Between the fast and the strong end of a micro servo's train sits a compound gear, free on a greased 0.8 mm steel pin and standing at height 0 on a fixed pad 1.6 mm across, 0.1 mm above the case's deck. A 10-tooth pinion of module 0.15, profile shift 0.4, tip radius 0.95 mm, drives it from 0 to 0.85 mm at 4.15 mm centres, reducing by 4.5; on the opposite side it drives a 26-tooth wheel of module 0.25, profile shift -0.16, tip radius 3.49 mm, from 0.85 to 1.75 mm at 4.5 mm centres, reducing by 2.9. Teeth have a 25 degree pressure angle, stall puts 5 N mm on it, in damp air, another gear on the same pin rests on its top at 1.9 mm, and the yearly need is 500,000.

The two ratios set 45 teeth on the wheel and 9 on the pinion. The wheel is 7.0 mm across and 0.7 mm thick, which leaves 0.15 mm under the next wheel.

The pinion is the critical end: 5 / 1.16 = 4.3 N on 0.9 mm of face. A profile shift of 0.6 modules thickens its roots, and short teeth lower the bending. I estimate 42 MPa with one tooth carrying all, against 65 at which acetal yields; that is to be tested. The rim round the 0.82 mm bore is 0.53 mm, about the height of a tooth.

The pinion runs on up to 1.9 mm, so its end is the thrust face for the gear above, and no washer is needed. Its upper tooth ends are chamfered for assembly. Three pin gates keep the thin wheel round. Their wells, 0.2 mm deep in the lower face, start 1.5 mm from the axis, outside the pad, which ends at 0.8 mm.

The model, in FreeCAD:

```python
"""Compound gear, standing on its pad at z = 0. Its pinion's end carries the other gear on the same pin."""

import math
import FreeCAD as App
import Part
from FreeCAD import Vector

LEAD_IN = 0.1
DECK_TOP = 11.8
MESHES = [(0.15, 11, 31, 0.4), (0.15, 10, 45, 0.4), (0.25, 9, 26, 0.6), (0.25, 10, 25, 0.55), (0.3, 9, 20, 0.45)]
CENTRES = [3.15, 4.15, 4.5, 4.5, 4.5]  # one mould insert forms the seats of all four axes, and holds these to 0.02
CENTRE_PLAY = 0.02  # by which each pair stands further apart than its tight mesh
PRESSURE_ANGLE = 25  # for broad roots
PINION_ADDENDA, WHEEL_ADDENDA, ROOT_CLEARANCE = [0.95, 0.92, 0.85, 0.9, 0.85], [1.2, 1.25, 1.1, 1.05, 1.12], 0.2
BORE_PLAY = 0.02  # bores are formed on ground core pins, and run greased on ground shafts
GEAR_GAP = 0.15
GATES, GATE_WELL_D, GATE_WELL_DEPTH, GATE_WELL_DRAFT = 3, 1, 0.2, 10
GATE_RING_R = 2


def involute(angle):
    return math.tan(angle) - angle


def wheel_shift(mesh):
    """The profile shift at which that wheel would mesh without backlash, CENTRE_PLAY nearer to its pinion."""
    module, small, large, shift = MESHES[mesh]
    alpha, mean = math.radians(PRESSURE_ANGLE), (small + large) / 2
    working = math.acos(module * mean * math.cos(alpha) / (CENTRES[mesh] - CENTRE_PLAY))
    return mean * (involute(working) - involute(alpha)) / math.tan(alpha) - shift


PINION_TIPS = [module * (teeth / 2 + shift + PINION_ADDENDA[mesh]) for mesh, (module, teeth, _, shift) in enumerate(MESHES)]
WHEEL_TIPS = [module * (teeth / 2 + wheel_shift(mesh) + WHEEL_ADDENDA[mesh]) for mesh, (module, _, teeth, _) in enumerate(MESHES)]
MAIN_PIN_D = 0.8
FACE_WIDTHS = [0.8, 0.7, 0.9, 1.85, 3.4]
PAD_HEIGHT = 0.1  # of the thrust pads on which the gears stand
WHEEL_2_Z = DECK_TOP + PAD_HEIGHT
WHEEL_3_Z = WHEEL_2_Z + FACE_WIDTHS[1] + GEAR_GAP
WHEEL_4_Z = WHEEL_3_Z + FACE_WIDTHS[2] + GEAR_GAP


def toothed(module, teeth, shift, tip, working, tooth_at):
    """An involute spur outline between the radii working and tip, with rounded roots, and the middle of one tooth at the angle tooth_at."""
    alpha = math.radians(PRESSURE_ANGLE)
    base = module * teeth / 2 * math.cos(alpha)
    root, start = working - ROOT_CLEARANCE * module, max(base, working)

    def half_tooth(r):
        thickness = math.pi / 2 + 2 * shift * math.tan(alpha)
        return math.degrees(thickness / teeth + involute(alpha) - involute(math.acos(min(base / r, 1))))

    def point(r, angle):
        return Vector(r * math.cos(math.radians(angle)), r * math.sin(math.radians(angle)), 0)

    pitch = 360 / teeth
    flank = (start, (start + tip) / 2, tip)
    edges = []
    for k in range(teeth):
        middle = tooth_at + k * pitch
        if start > working:
            edges.append(Part.makeLine(*[point(r, middle - half_tooth(r)) for r in (working, start)]))
        edges.append(Part.Arc(*[point(r, middle - half_tooth(r)) for r in flank]).toShape())
        edges.append(Part.Arc(*[point(tip, middle + side * half_tooth(tip)) for side in (-1, 0, 1)]).toShape())
        edges.append(Part.Arc(*[point(r, middle + half_tooth(r)) for r in reversed(flank)]).toShape())
        if start > working:
            edges.append(Part.makeLine(*[point(r, middle + half_tooth(r)) for r in (start, working)]))
        edges.append(Part.Arc(
            point(working, middle + half_tooth(working)),
            point(root, middle + pitch / 2),
            point(working, middle + pitch - half_tooth(working)),
        ).toShape())
    return Part.Face(Part.Wire(edges))


def pinion(mesh, facing):
    """The pinion of that mesh, with a tooth toward its wheel."""
    module, teeth, _, shift = MESHES[mesh]
    return toothed(module, teeth, shift, PINION_TIPS[mesh], CENTRES[mesh] - CENTRE_PLAY - WHEEL_TIPS[mesh], facing)


def wheel(mesh, facing):
    """The wheel of that mesh, with a gap toward its pinion."""
    module, _, teeth, _ = MESHES[mesh]
    return toothed(module, teeth, wheel_shift(mesh), WHEEL_TIPS[mesh], CENTRES[mesh] - CENTRE_PLAY - PINION_TIPS[mesh], facing + 180 / teeth)


def revolved(*points):
    """The solid that a profile of points (radius, height) sweeps around the z axis."""
    corners = [Vector(r, 0, z) for r, z in points]
    profile = Part.Face(Part.makePolygon(corners + corners[:1]))
    return profile.revolve(Vector(0, 0, 0), Vector(0, 0, 1), 360)


def tooth_chamfer(mesh, tip, z, side):
    """The ring that takes the corners off those teeth where they end at height z, facing up (side 1) or down (-1)."""
    module = MESHES[mesh][0]
    return revolved((tip - module, z), (tip + module, z - side * module), (tip + module, z))


def bore(d, depth, lead_in=LEAD_IN):
    """The room of a hole that rises from z = 0, with a lead-in at its mouth."""
    return revolved((0, 0), (d / 2 + lead_in, 0), (d / 2, lead_in), (d / 2, depth), (0, depth))


def gate_wells(ring_r, z, side):
    """The room of the gates' wells in a wheel's face at height z, which looks up (side 1) or down (-1)."""
    floor_r = GATE_WELL_D / 2 - GATE_WELL_DEPTH * math.tan(math.radians(GATE_WELL_DRAFT))
    wells = []
    for k in range(GATES):
        angle = 2 * math.pi * k / GATES
        centre = Vector(ring_r * math.cos(angle), ring_r * math.sin(angle), z)
        wells.append(Part.makeCone(GATE_WELL_D / 2, floor_r, GATE_WELL_DEPTH, centre, Vector(0, 0, -side)))
    return Part.makeCompound(wells)


def compound_gear(layers, bore_d, lead_in, chamfered, wells):
    """Toothed layers (outline, height of its top) from z = 0 upward, on one bore with a lead-in at its foot; chamfered eases the pinion into mesh."""
    z = 0
    solids = []
    for outline, top in layers:
        solids.append(outline.translated(Vector(0, 0, z)).extrude(Vector(0, 0, top - z)))
        z = top
    gear = solids[0].multiFuse(solids[1:]).removeSplitter()
    return gear.cut(bore(bore_d, z, lead_in)).cut(chamfered).cut(wells)


mesh = 1
facings = (180, 0)
height = WHEEL_4_Z - WHEEL_2_Z
shaft_d = MAIN_PIN_D

layers = [(wheel(mesh, facings[0]), FACE_WIDTHS[mesh]), (pinion(mesh + 1, facings[1]), height)]

result = compound_gear(layers, shaft_d + BORE_PLAY, 2 * LEAD_IN, tooth_chamfer(mesh + 1, PINION_TIPS[mesh + 1], height, 1), gate_wells(GATE_RING_R, 0, -1))
Part.show(result)
```
